The underside of a small racing quadcopter's body closes the clamp on four arm roots, and the battery hangs against it. Positions are from the plate's centre, x right, y rear.

- Six M3 countersunk screws from below at (±10, ±24) and (0, ±24), tightened to 0.9 N m. Heads are 6 mm across, 90°, with a 0.2 mm rim, and may not touch the battery.
- Arm roots on the upper face reach 6.3 mm round the outer screws and y = ±29 at the middle. Cover them.
- Two upright strips at x = ±10 each stand on two feet, 2 x 15 mm, centred at y = ±11 and reaching 1.85 mm below the upper face. The plate must slide off them by hand.
- A battery strap, 20 x 3 mm, pulls down with 35 N. It has to pass between the strips.
- 1,000 a year, at low cost.

A 2 mm sheet of phenolic laminate keeps the feet 0.15 mm clear of the battery. It is routed underside up, then turned over for the upper edges.

Countersinks 6.8 mm across run 1.6 mm deep into 3.6 mm holes. The heads lie 0.2 mm inside the face and 0.4 mm of straight wall remains. Countersinks of 6.4 mm would leave the heads flush, and flush heads still touch a battery drawn up against the face.

The strap goes up one slot and down another, each 22 x 3.5 mm, with 0.4 mm chamfers against chafing. The bridge between them is 7.5 mm wide. Even taken as hinged at its ends, it sees 35 N x 22 mm / 8 = 96 N mm, about 20 MPa against 130 MPa.

The foot slots are 2.04 x 15.04 mm, so the plate comes off freely. Their corners are drilled 0.9 mm, since a round cutter leaves none square, and 0.3 mm lead-ins on the upper face guide the feet. Ears of 6.3 mm radius cover the arm roots, and the sides draw in to 28.4 mm between them.

The model, in FreeCAD:

```python
"""Bottom plate."""

import math
import FreeCAD as App
import Part
from FreeCAD import Vector

PLATE_T = 2
PLATE_EDGE = 0.2  # broken where fingers and wires pass
CORNERS = [(1, 1), (-1, 1), (-1, -1), (1, -1)]  # rear right, rear left, front left, front right
POST_X, POST_Y = 10, 24  # the four outer screws
POSTS = [(a * POST_X, b * POST_Y) for a, b in CORNERS]
LAPS = [(0, POST_Y), (0, -POST_Y)]
LEAD_IN = 0.3
SUNK_HEAD_D, SUNK_RIM = 6, 0.2  # DIN 7991 M3
SPINE_X = 10
END_TAB_L = 2.4
END_TAB_Y = 17.3
FOOT_L = 15  # each strip's two feet, which stand in this plate
FOOT_PLAY = 0.04  # the bottom plate slides off the feet
SPINE_L = 2 * END_TAB_Y + END_TAB_L
FEET = [(way * (SPINE_L - FOOT_L) / 2, FOOT_L) for way in (-1, 1)]
RELIEF_D, RELIEF_IN = 0.9, 0.3  # drilled in each square inside corner
MOUTH_R = 0.8  # corners of a slot's lead-in
EAR_R = 6.3
WAIST_X, WAIST_Y, WAIST_R = 14.2, 11.5, 28
END_Y, END_X, END_R = 29, 4.4, 6
SINK_IN = 0.2  # from the face to the heads, which may not touch the battery
SINK_D, SINK_HOLE_D = SUNK_HEAD_D + 2 * (SUNK_RIM + SINK_IN), 3.6  # 90 degrees; 0.4 of the plate stays as a land
STRAP_X, STRAP_L, STRAP_W = 5.5, 22, 3.5  # a battery strap of up to 20 x 3 goes up one slot of the bottom plate and down the other
STRAP_EDGE = 0.4


def mirrored(arcs):
    return [(-x, y, r) for x, y, r in reversed(arcs)]


def both_sides(arcs):
    """The whole outline from its right half."""
    return arcs + mirrored(arcs)


def tangents(arcs):
    """The straight from each arc to the next, as (start, end)."""
    lines = []
    for (x0, y0, r0), (x1, y1, r1) in zip(arcs, arcs[1:] + arcs[:1]):
        heading = math.atan2(y1 - y0, x1 - x0) + math.asin((r0 - r1) / math.hypot(x1 - x0, y1 - y0))
        nx, ny = math.sin(heading), -math.cos(heading)
        lines.append((Vector(x0 + r0 * nx, y0 + r0 * ny, 0), Vector(x1 + r1 * nx, y1 + r1 * ny, 0)))
    return lines


def profile(arcs):
    lines = tangents(arcs)
    edges = []
    for (x, y, r), before, after in zip(arcs, lines[-1:] + lines, lines):
        centre = Vector(x, y, 0)
        to_middle = (before[1] + after[0]) * 0.5 - centre
        middle = centre + to_middle * (abs(r) / to_middle.Length)
        edges.append(Part.Arc(before[1], middle, after[0]).toShape())
        edges.append(Part.LineSegment(*after).toShape())
    return Part.Face(Part.Wire(edges))


def reliefs(slots):
    return [(x + a * (width / 2 - RELIEF_IN), y + b * (length / 2 - RELIEF_IN)) for x, y, width, length in slots for a, b in CORNERS]


BODY_OUTLINE = both_sides([
    (END_X, -END_Y - END_R, -END_R),
    (POST_X, -POST_Y, EAR_R),
    (WAIST_X + WAIST_R, -WAIST_Y, -WAIST_R),
    (WAIST_X + WAIST_R, WAIST_Y, -WAIST_R),
    (POST_X, POST_Y, EAR_R),
    (END_X, END_Y + END_R, -END_R),
])
FOOT_SLOTS = [(side * SPINE_X, y, PLATE_T + FOOT_PLAY, length + FOOT_PLAY) for side in (-1, 1) for y, length in FEET]
STRAP_SLOTS = [(-STRAP_X, 0), (STRAP_X, 0)]


def level_edges(shape):
    return [e for e in shape.Edges if e.BoundBox.ZLength < 0.01]


def strap_slot(x, y):
    r = STRAP_W / 2
    h = STRAP_L / 2 - r
    a, b = Vector(x + r, y - h, 0), Vector(x + r, y + h, 0)
    c, d = Vector(x - r, y + h, 0), Vector(x - r, y - h, 0)
    wire = Part.Wire([
        Part.LineSegment(a, b).toShape(),
        Part.Arc(b, Vector(x, y + h + r, 0), c).toShape(),
        Part.LineSegment(c, d).toShape(),
        Part.Arc(d, Vector(x, y - h - r, 0), a).toShape(),
    ])
    return Part.Face(wire).extrude(Vector(0, 0, PLATE_T))


def foot_slots(slots):
    """The slots that take the strips' feet, with their corner reliefs."""
    boxes = [Part.makeBox(width, length, PLATE_T, Vector(x - width / 2, y - length / 2, 0)) for x, y, width, length in slots]
    drills = [Part.makeCylinder(RELIEF_D / 2, PLATE_T, Vector(x, y, 0)) for x, y in reliefs(slots)]
    return boxes + drills


def slot_mouths(slots):
    """What the lead-ins of those slots take out of the top of the plate."""
    mouths = []
    for x, y, width, length in slots:
        w, l = width + 2 * LEAD_IN, length + 2 * LEAD_IN
        bottom = PLATE_T - 2 * LEAD_IN
        mouth = Part.makeBox(w, l, 4 * LEAD_IN, Vector(x - w / 2, y - l / 2, bottom))
        mouth = mouth.makeFillet(MOUTH_R, [e for e in mouth.Edges if e.BoundBox.ZLength > LEAD_IN])
        mouth = mouth.makeChamfer(2 * LEAD_IN, [e for e in level_edges(mouth) if e.CenterOfMass.z < PLATE_T])
        mouths.append(mouth)
    return mouths


plate = profile(BODY_OUTLINE).extrude(Vector(0, 0, PLATE_T))
plate = plate.makeChamfer(PLATE_EDGE, level_edges(plate))

plate = plate.cut([strap_slot(x, y) for x, y in STRAP_SLOTS])
strap_edges = [e for e in level_edges(plate)
               if abs(e.CenterOfMass.x) < STRAP_X + STRAP_W and abs(e.CenterOfMass.y) < STRAP_L / 2]
plate = plate.makeChamfer(STRAP_EDGE, strap_edges)

plate = plate.cut(slot_mouths(FOOT_SLOTS))
plate = plate.cut(foot_slots(FOOT_SLOTS))

sink_depth = (SINK_D - SINK_HOLE_D) / 2
for x, y in POSTS + LAPS:
    plate = plate.cut(Part.makeCylinder(SINK_HOLE_D / 2, PLATE_T, Vector(x, y, 0)))
    plate = plate.cut(Part.makeCone(SINK_D / 2, SINK_HOLE_D / 2, sink_depth, Vector(x, y, 0)))

result = plate.removeSplitter()
Part.show(result)
```
